- Closes the front of a gear unit, centres the moving robot link and holds the shaft's front bearing.
- Datum: its seat on the ring gear, positive forward.
- Ring gear: 62.01 mm outside, 6.5 mm deep, to be centred without play. On a 56 mm circle it has four M2 threads from 0° and a 2 mm dowel at 22.5° standing out 2.75 mm. An O-ring in its face lies between 47.5 and 50.5 mm.
- A fixed sleeve, up to 44.4 mm across, ends 0.2 mm behind the datum and must not rub.
- Bearing: 6 x 17 x 6 mm, its back at the datum, with a 0.5 mm shim in front and end play of 0.02 to 0.12 mm.
- Link: 47 mm h7 pilot, 3 mm high; sixteen M3 bolts on the 56 mm circle from 11.25°.
- 70 N m momentary, by friction under the bolts; 64 N thrust.
- Output 1,500 a year; no opening to the outside.

Everything here is round about one axis, and the link, the bearing and the gear must share it. The cover is therefore turned from C45 bar, drilled and blackened.

- A skirt of 62 mm bore reaches 4 mm over the ring gear as a light press. It is 1.25 mm thick.
- The bearing sits in a blind pocket, 17 mm across and 6.53 mm deep: 6 for the bearing, 0.5 for the shim, 0.03 for play. About 1.5 mm of steel closes the front, so no seal is needed there.
- A recess 46 mm across and 0.8 mm deep gives the sleeve's end 1 mm of room. It stops short of the O-ring, which needs a flat face.
- The flange is 6 mm thick. Heads of four M2 screws sink 2.4 mm into it, so the link lies flat and its M3 bolts clamp the stack.
- The dowel hole is blind, 3.5 mm deep.

The model, in build123d:

```python
"""Output cover."""

import math
from build123d import *

EDGE = 0.2  # broken edge
LEAD = 0.3  # lead-in of seats and spigots
DRILL_POINT = 140
SCREWS = {
    2: dict(pitch=0.4, hole=2.4, bore=4.4, sink=2.4, head=3.8, socket=1.5),
    2.5: dict(pitch=0.45, hole=2.9, bore=5.0, sink=2.7, head=4.5, socket=2.0),
    3: dict(pitch=0.5, hole=3.4),
}
HOST_M = 3  # the link's bolts, clearance to ISO 273 medium
HOST_HOLE = SCREWS[HOST_M]["hole"]
HOLE_EDGE = 0.1
OUTPUT_PCD, OUTPUT_HOLES = 56, 16
OUTPUT_FIRST = 180 / OUTPUT_HOLES
STACK_SCREWS = 4  # hold the cover to the ring gear
COVER_M = 2
DOWEL_HOLE = 2.05
DOWEL_DRILL = 1.9
DOWEL_RUN_OUT = 0.6
OUTPUT_DOWEL_DEPTH = 3.5
OUTPUT_DOWEL_AT = 22.5
SPLINE_D = 62
FRONT_BEARING = (6, 17, 6)  # 606
SHIM_T = 0.5
END_PLAY = 0.03  # the shim's thickness is chosen to leave 0.02 to 0.12
COVER_D, COVER_T, COVER_EDGE = 64.5, 6, 0.4
PILOT_D, PILOT_H, DISC_D, DISC_DEPTH = 47, 3, 42, 1  # h7 output pilot
COVER_SKIRT, COVER_RELIEF_D, COVER_RELIEF = 4, 46, 0.8
POCKET_DEPTH = FRONT_BEARING[2] + END_PLAY + SHIM_T


def turned(*corners):
    """Half the section of a turned piece. A corner is (diameter, z) or (diameter, z, chamfer); a negative chamfer is a radius."""
    with BuildSketch(Plane.XZ) as section:
        Polygon(*[(d / 2, z) for d, z, *_ in corners], align=None)
        for d, z, size in [c for c in corners if len(c) == 3]:
            corner = section.vertices().sort_by_distance((d / 2, z, 0))[0]
            chamfer(corner, size) if size > 0 else fillet(corner, -size)
    return section.sketch


def circle_of(pcd, count, first=0):
    """The (x, y) of evenly spaced holes."""
    turns = [math.radians(first + 360 * k / count) for k in range(count)]
    return [(pcd / 2 * math.cos(t), pcd / 2 * math.sin(t)) for t in turns]


def on_face(z, places, outward=1):
    """Places on the face at z, for holes that go in against its outward direction."""
    return Locations(*[Location((x, y, z), (0 if outward > 0 else 180, 0, 0)) for x, y in places])


def point_length(d):
    return d / 2 / math.tan(math.radians(DRILL_POINT / 2))


def blind_hole(d, depth, drill, drilled):
    """A chamfered hole of d over the run-out and point of its drill."""
    with BuildPart() as hole:
        revolve(turned((0, 0), (d + 2 * LEAD, 0), (d, -LEAD), (d, -depth), (drill, -depth), (drill, -drilled), (0, -drilled - point_length(drill))), Axis.Z)
    return hole.part


def dowel_hole(depth):
    """Reamed for a slip fit."""
    return blind_hole(DOWEL_HOLE, depth, DOWEL_DRILL, depth + DOWEL_RUN_OUT)


def counterbores(m, through):
    CounterBoreHole(SCREWS[m]["hole"] / 2, SCREWS[m]["bore"] / 2, SCREWS[m]["sink"], through)


OUTPUT_BOLTS = circle_of(OUTPUT_PCD, OUTPUT_HOLES, OUTPUT_FIRST)
COVER_SCREWS = circle_of(OUTPUT_PCD, STACK_SCREWS)
OUTPUT_DOWEL = circle_of(OUTPUT_PCD, 1, OUTPUT_DOWEL_AT)

top = COVER_T + PILOT_H
with BuildPart() as cover:
    revolve(turned(
        (0, POCKET_DEPTH), (FRONT_BEARING[1], POCKET_DEPTH), (FRONT_BEARING[1], COVER_RELIEF, LEAD), (COVER_RELIEF_D, COVER_RELIEF),
        (COVER_RELIEF_D, 0), (SPLINE_D, 0), (SPLINE_D, -COVER_SKIRT, LEAD), (COVER_D, -COVER_SKIRT, EDGE), (COVER_D, COVER_T, COVER_EDGE),
        (PILOT_D, COVER_T), (PILOT_D, top, LEAD), (DISC_D, top, EDGE), (DISC_D, top - DISC_DEPTH), (0, top - DISC_DEPTH)), Axis.Z)
    with on_face(COVER_T, OUTPUT_BOLTS):
        CounterSinkHole(HOST_HOLE / 2, HOST_HOLE / 2 + HOLE_EDGE, COVER_T, 90)
    with on_face(COVER_T, COVER_SCREWS):
        counterbores(COVER_M, COVER_T)
        CounterSinkHole(SCREWS[COVER_M]["hole"] / 2, SCREWS[COVER_M]["bore"] / 2 + EDGE, COVER_T, 90)
    with on_face(0, OUTPUT_DOWEL, -1):
        add(dowel_hole(OUTPUT_DOWEL_DEPTH), mode=Mode.SUBTRACT)

result = cover.part
```
